Four fingers must be able to close round the lifting bar at a pool robot's nose. Your part gives them room, and closes the front of the tower against the pump's suction.

Datum: floor, midway between the axles; x points rearward. The bar's underside rises from about z 183 at x -184 to z 194 at x -169. The hand comes down behind it, from x -168 to -134. The tower's front leans back 34° from x -168.5 at z 181. The roof's edge closes the tower's top, and rises from about z 222 at x -141 to z 233 at x -114. Ahead of the tower lies the shell's nose, whose top rises from about z 175 at x -188 to z 187 at x -168. It has an opening for the pocket, 0.1 mm clear all round. The hood behind meets your part on a line through x, z (-152, 178), (-138.5, 203), (-127, 219) and (-111, 236). Two roof bosses, 7.6 mm thick, come down at (-129, ±72) to z 225, with 3.5 mm screws from below. Foam floats stand outside y ±47, and a brush tunnel reaches up to z 123.

It sees sun and chlorinated water. The handle's load doesn't pass through it. 20,000 a year.

The part is a thin front skin with a deep pocket hung in it, both 2.5 mm thick, moulded in one piece of ASA for the sun.

The pocket's floor is at z 162, about 20 to 32 mm below the bar, and about 84 mm wide, enough for four fingers. It reaches forward to x -186, under the bar, so that the fingers can curl round it. Outside, the pocket stays within y ±46 and clears the floats. Its walls have 1° of draft and its corners are rounded.

Closed walls all round keep the hand's space apart from the suction chamber. A single 2.5 mm hole in the floor drains it, which costs very little suction. The edge toward the hood stays 0.05 mm short of the seam line.

Two cups with 8.1 mm bores centre the roof's bosses, and the screws go up through their floors.

The model, in build123d:

```python
"""Cowl. It holds the pocket for the hand, which reaches under the handle through the shell's nose"""

import functools
import math
from build123d import *

WALL = 2.5
DRAFT = 0.6  # least draft, on ribs, bosses and bores
CUT = Mode.SUBTRACT
SIDES = (-1, 1)  # left, right
SEAM_GAP = 0.05
SHELL_ROWS = [
    (-206, 0, 119, 1, 175, -165, 0, 187, 0.15, 0),
    (-206, 40, 119, 1, 175, -165, 30, 187, 0.15, 0),
    (-206, 80, 119, 1, 175, -164, 58, 188, 0.15, 0),
    (-205.5, 114, 119, 1, 175, -158, 82, 192, 0.15, 0),
    (-198, 137, 126, 1, 178, -150, 99, 197, 0.1, 0),
    (-175, 146, 150, 1, 188, -137, 113, 204, 0, 0),
    (-135, 146, 174, 1, 203, -114, 121, 211, 0, 0),
    (-85, 146, 178, 1, 207, -85, 121, 213, 0, 0),
    (-45, 146, 178, 1, 207, -45, 120, 213.3, 0, 0),
    (-12, 146, 178, 1, 206, -12, 119, 213.3, 0, 0),
    (8, 146, 178, 3, 200, 8, 120, 207, 0, 0),
    (27, 146, 178, 5, 195, 27, 120, 202, 0, 0),
    (57, 146, 178, 9, 200, 57, 118, 209, 0.5, 0.5),
    (99, 146, 178, 13, 207, 99, 114, 217, 0.9, 2),
    (141, 146, 172, 17, 216, 138, 110, 225, 1, 3),
    (166, 145, 158, 19, 221, 154, 107, 224, 1, 3),
    (182, 132, 152, 14, 222, 161, 100, 223, 1, 2),
    (187.5, 106, 152, 7, 222, 163, 87, 223, 1, 0),
    (188, 52, 152, 6.5, 222, 164, 44, 223, 1, 0),
    (188, 0, 152, 6.5, 222, 164, 0, 223, 1, 0),
]
TOWER_BASE, TOWER_TOP, TOWER_NOSE, TOWER_END = 181, 245, -168.5, 140
FLANK_Y, FLANK_AT, FLANK_LEAN, FLANK_TAPER, FRONT_LEAN = 118, (-30, 213), 15, 2, 34
COWL_SEAM = [(-152, 178), (-138.5, 203), (-127, 219), (-111, 236)]
COWL_SCREW = (-129, 72)
ROOF_ROWS = [
    (-192, 66, 180, 194, 2),
    (-183, 79, 187.5, 201.5, 3),
    (-176, 86, 196.5, 206.5, 2.5),
    (-165, 94, 207, 215.5, 2),
    (-144, 103, 220.5, 229.5, 2),
    (-134, 107, 225.5, 237, 2.5),
    (-114, 112, 233, 248, 3),
    (-100, 114, 236.5, 254, 3),
    (-85, 114, 239.3, 256, 3),
    (-59, 112.5, 241.4, 256.5, 3),
    (-17, 111, 240.4, 255.3, 3),
    (24, 110.5, 237.4, 253, 3.5),
    (49, 110.5, 234.4, 249.2, 3.5),
    (103, 110.5, 226.4, 239.3, 3.5),
    (148, 107.5, 218, 231, 3),
    (164, 106, 215, 230, 3),
    (190, 104, 210, 222.5, 2),
]
HAND_HOLE = (-168, -134, 56)  # front, back, half width
POCKET_FRONT, POCKET_HALF, POCKET_Z = -187, 43.5, 162  # room for four fingers under the handle, 20 to 32 high
SMALL, MEDIUM, LARGE = 2.9, 3.5, 4.2
CLEAR = {SMALL: 3.3, MEDIUM: 3.9, LARGE: 4.6}
BOSS = {SMALL: 6.4, MEDIUM: 7.6, LARGE: 8.8}


def lean(length, angle=DRAFT):
    return length * math.tan(math.radians(angle))


def both(*places):
    """Each place (x, y, ...) on the left and on the right; one in the middle counts once."""
    return [(x, side * y, *rest) for x, y, *rest in places for side in (SIDES if y else (1,))]


def shape(points, plane=Plane.XY, radius=0):
    """A sketch of straight lines, its corners rounded."""
    face = Face(Wire.make_polygon(points))
    return plane * (face.fillet_2d(radius, face.vertices()) if radius else face)


def oblong(x0, x1, half, radius, z=0, y=0):
    return shape([(x0, y - half), (x1, y - half), (x1, y + half), (x0, y + half)], Plane.XY.offset(z), radius)


def peg(d, height, mode=Mode.ADD, angle=DRAFT):
    """A drafted boss, or a cored hole, from each location up (or down, if height is negative); d is at the location."""
    end, way = d / 2 - lean(abs(height), angle), (0 if height > 0 else 180, 0, 0)
    seat = (Align.CENTER, Align.CENTER, Align.MIN)
    if angle:
        return Cone(d / 2, end, abs(height), rotation=way, align=seat, mode=mode)
    return Cylinder(d / 2, abs(height), rotation=way, align=seat, mode=mode)


def block(x0, x1, y0, y1, z0, z1, angle=DRAFT, radius=0):
    """A drafted block, rib or pocket, that narrows from z0 toward z1."""
    t, half, y = lean(abs(z1 - z0), angle), abs(y1 - y0) / 2, (y0 + y1) / 2
    ends = oblong(x0, x1, half, radius, z0, y), oblong(x0 + t, x1 - t, half - t, radius and radius - t, z1, y)
    return Solid.make_loft([end.outer_wire() for end in ends], ruled=True)


def across(edges, half=200):
    """A side view of points or edges, drawn right across the robot."""
    wire = Wire(edges) if isinstance(edges[0], Edge) else Wire.make_polygon(edges)
    return Solid.extrude(Plane.XZ.offset(-half) * Face(wire), (0, -2 * half, 0))


def lines(*points):
    return [Edge.make_line(a, b) for a, b in zip(points, points[1:])]


def smooth(rows, count, columns=1):
    """Evenly spaced rows on curves that pass through the given ones and never overshoot them."""
    steps = [math.dist(a[:columns], b[:columns]) for a, b in zip(rows, rows[1:])]
    rates = [[(v - u) / h for u, v in zip(a, b)] for a, b, h in zip(rows, rows[1:], steps)]
    slopes = [rates[0], *([2 * p * q / (p + q) if p * q > 0 else 0 for p, q in zip(a, b)] for a, b in zip(rates, rates[1:])), rates[-1]]
    out = []
    for i in range(count):
        s, k = i * sum(steps) / (count - 1), 0
        while k < len(steps) - 1 and s > steps[k]:
            s, k = s - steps[k], k + 1
        t, h = s / steps[k], steps[k]
        out.append([(1 + 2 * t) * (1 - t) ** 2 * a + t * (1 - t) ** 2 * h * p + t * t * (3 - 2 * t) * b + t * t * (t - 1) * h * q
                    for a, b, p, q in zip(rows[k], rows[k + 1], slopes[k], slopes[k + 1])])
    return out


def read(rows, x, column=1):
    """A column of rows at x, between the two nearest."""
    a, b = next(((a, b) for a, b in zip(rows, rows[1:]) if x <= b[0]), rows[-2:])
    return a[column] + (b[column] - a[column]) * (x - a[0]) / (b[0] - a[0])


def flank(x, z):
    return FLANK_Y - lean(z - FLANK_AT[1], FLANK_LEAN) - lean(x - FLANK_AT[0], FLANK_TAPER)


def tower_outline(z, inset=0):
    nose = TOWER_NOSE + lean(z - TOWER_BASE, FRONT_LEAN)
    bend = nose + 52 - lean(z - TOWER_BASE, 11)
    nose, end = nose + inset / math.cos(math.radians(FRONT_LEAN)), TOWER_END + (20 if inset else -lean(z - TOWER_BASE, 1))
    at = lambda x, side: Vector(x, side * (flank(x, z) - inset / math.cos(math.radians(FLANK_LEAN))), z)
    corners = [Edge.make_bezier((nose, side * 46, z), at(nose, side), at(bend, side), weights=[1, 0.8, 1]) for side in SIDES]
    return Wire([*lines((nose, -46, z), (nose, 46, z)), corners[1], *lines(at(bend, 1), at(end, 1), at(end, -1), at(bend, -1)), corners[0]])


@functools.cache
def tower(inset=0):
    past = 2 if inset else 0
    return Solid.make_loft([tower_outline(z, inset) for z in (TOWER_BASE - past, TOWER_TOP + past)], ruled=True)


def shoulder(row, depth):
    """The shell's profile at one row, that far under its surface: the plane, and rim, handle, knee, handle and top edge in it. The top edge runs on into the tower."""
    x, y, z, knee_in, knee_z, top_x, top_y, top_z, sharp, hollow = row
    top = Vector(top_x, top_y, top_z - 3)
    if top_x < TOWER_END:
        top = tower_outline(top.Z, -0.95).closest_points(top)[0]
    way = Vector(top.X - x, top.Y - y if y > 1e-6 else 0, 0)
    a, k, c = Vector(0, z), Vector(knee_in, knee_z), Vector(way.length, top_z)
    low, high = (Vector(d.Y, -d.X).normalized() for d in (k - a, c - k))
    a, k, c = a + Vector(depth / low.X, 0), k + (low + high) * (depth / (1 + low.dot(high))), c + Vector(0, depth / high.Y)
    under, over = (a + k) / 2, (k + c) / 2
    knee = (under + over) / 2 * (1 - sharp) + k * sharp
    return Plane((x, y, 0), way, way.cross(Vector(0, 0, 1))), (a, under + Vector(hollow, 0), knee, over, c + (c - over).normalized() * 4.5)


ROOF = smooth(ROOF_ROWS, 56)


def edge_z(x):
    return read(ROOF, x, 2)


@functools.cache
def under_edge(lift=0):
    """All that lies under the roof's edge."""
    line = [(r[0], r[2] + lift) for r in ROOF]
    return across([Edge.make_spline(line), *lines(line[-1], (300, line[-1][1]), (300, 120), (-300, 120), (-300, line[0][1]), line[0])])


def ahead_of(seam, shift=0):
    points = [(x + shift, z) for x, z in sorted(seam, key=lambda p: p[1])]
    return across([(points[0][0], 150), *points, (points[-1][0], 280), (-300, 280), (-300, 150)])


def hand_pocket(grow=0):
    return block(POCKET_FRONT - grow, HAND_HOLE[1] + 0.9 + grow, -POCKET_HALF - grow, POCKET_HALF + grow, 240, POCKET_Z - grow, 1, 10 + grow)


def under_nose(depth):
    """What lies that far under the top of the shell's nose."""
    plane, profile = shoulder(SHELL_ROWS[0], depth)
    knee, handle, top = ((plane.origin.X + p.X, p.Y) for p in profile[2:])
    return across([Edge.make_bezier(knee, handle, top), *lines(top, (-120, top[1]), (-120, 150), (knee[0], 150), knee)])


def deck_seat(x, y):
    """A cup in the deck that centres a boss of the top cover"""
    floor = edge_z(x) - 2.5
    add(Solid.make_cone(6.3, 6.5, 12, Plane((x, y, floor - 3))) & under_edge(-1))
    with Locations((x, y, floor)):
        peg(BOSS[MEDIUM] + 0.5, 8, CUT, -1)
        peg(CLEAR[MEDIUM], -4, CUT, 0)


with BuildPart() as room:
    add(tower(WALL) & under_edge(-SEAM_GAP - WALL))
    add(hand_pocket(WALL), mode=CUT)
with BuildPart() as cowl:
    add(tower() & under_edge(-SEAM_GAP))
    add(ahead_of(COWL_SEAM, -SEAM_GAP) + (hand_pocket(WALL + 0.2) & under_edge(-WALL - 1)), mode=Mode.INTERSECT)
    add(room.part, mode=CUT)
    add(hand_pocket(WALL) & under_nose(0.3))
    add(hand_pocket(), mode=CUT)
    with Locations((HAND_HOLE[1] - 8, 0, POCKET_Z)):
        peg(2.5, -WALL, CUT, 0)  # drain
    for x, y in both(COWL_SCREW):
        deck_seat(x, y)

result = cowl.part
```
